This sprocket drives a vehicle's wheel by a 06B-1 roller chain: pitch 9.525, rollers 6.35, inner width 5.72 mm. The motor's sprocket has 15 teeth and turns at 150 rpm; the wheel must turn at 125. Peak torque at the wheel is 11 N m.

It mounts on the wheel hub's flat face. Measured from that face and the wheel's axis, the hub offers a spigot of 28.96 mm diameter, 4 long, and six M4 threads evenly spaced on a 37 mm circle. The screws come from the side away from the hub. The chain runs in floor dust, behind a sheet guard. Each vehicle takes two, so 600 a year.

The speeds ask for 15 × 150/125 = 18 teeth, a pitch diameter of 54.85 mm. At peak torque the chain pulls 11/0.0274 = 400 N.

The hub already has the spigot and the threads, so the sprocket can be a flat ring without a boss. I mill it from C45, which stands up to the rollers better than mild steel. It is 5.3 thick to run inside the chain's 5.72, and the teeth narrow by 1.2 on each face toward their tips so that the chain finds them.

The bore is 29, with a 0.5 chamfer on the hub side. Six 4.5 mm holes take the screws. Eighteen teeth divide by six, so I set every hole under a tooth rather than under a gap, where the ring is thinnest.

CAD program (CadQuery, mm):

```python
"""Wheel sprocket, about the middle of its thickness: the hub's flat face lies on z = +2.65, and the screws come from -z."""

import math
import cadquery as cq

CLEAR = {3: 3.4, 4: 4.5, 5: 5.5, 6: 6.6}
LEAD_IN = 0.5
CHAIN_PITCH = 9.525
CHAIN_ROLLER = 6.35
WHEEL_TEETH = 18
TOOTH_W = 5.3
SPROCKET_BORE = 29
SPROCKET_PCD = 37


def ring_of(pcd, count, start=0):
    return [(pcd / 2 * math.cos(a), pcd / 2 * math.sin(a)) for a in (math.radians(start + 360 * k / count) for k in range(count))]


def half_section(outside, bore):
    """The sketch that a turned piece is revolved from."""
    return cq.Workplane("XZ").polyline([(d / 2, z) for d, z in outside + bore[::-1]]).close()


SPROCKET_SCREWS = ring_of(SPROCKET_PCD, 6, 180 / WHEEL_TEETH)  # each under a tooth


def pitch_radius(teeth):
    return CHAIN_PITCH / 2 / math.sin(math.pi / teeth)


def sprocket_blank(teeth):
    """The (diameter, z) outline of the toothed rim, narrowed toward the tips."""
    tip, half = 2 * pitch_radius(teeth) + 4, TOOTH_W / 2
    return [(tip - CHAIN_PITCH, -half), (tip, 1.2 - half), (tip, half - 1.2), (tip - CHAIN_PITCH, half)]


def tooth_gap(teeth):
    """ISO 606 roller seat and flanks about +x: the seat's floor, its end, a point on the flank, the flank's end."""
    seat, flank, pitch = 0.505 * CHAIN_ROLLER, 0.12 * CHAIN_ROLLER * (teeth + 2), pitch_radius(teeth)
    way = math.radians(110 + 45 / teeth)

    def along(start, angle, distance):
        return (start[0] + distance * math.cos(angle), start[1] + distance * math.sin(angle))

    end, centre = along((pitch, 0), way, seat), along((pitch, 0), way, seat + flank)
    return [(pitch - seat, 0), end, *(along(centre, way + run / flank, -flank) for run in (2, 4))]


def tooth_gaps(teeth):
    floor, end, flank, tip = tooth_gap(teeth)
    gap = (
        cq.Workplane("XY")
        .moveTo(*end)
        .threePointArc(floor, (end[0], -end[1]))
        .threePointArc((flank[0], -flank[1]), (tip[0], -tip[1]))
        .lineTo(tip[0] + 2, -tip[1])
        .lineTo(tip[0] + 2, tip[1])
        .lineTo(*tip)
        .threePointArc(flank, end)
        .close()
        .extrude(TOOTH_W, both=True)
        .val()
    )
    return cq.Workplane("XY").polarArray(0, 0, 360, teeth).eachpoint(lambda loc: gap.moved(loc))


SPROCKET_SEAT = [(SPROCKET_BORE, -TOOTH_W / 2), (SPROCKET_BORE, TOOTH_W / 2 - LEAD_IN), (SPROCKET_BORE + 2 * LEAD_IN, TOOTH_W / 2)]

sprocket = (
    half_section(sprocket_blank(WHEEL_TEETH), SPROCKET_SEAT)
    .revolve(360, (0, 0, 0), (0, 1, 0))
    .cut(tooth_gaps(WHEEL_TEETH))
    .copyWorkplane(cq.Workplane("XY", origin=(0, 0, TOOTH_W / 2)))
    .pushPoints(SPROCKET_SCREWS)
    .hole(CLEAR[4])
)

result = sprocket
```
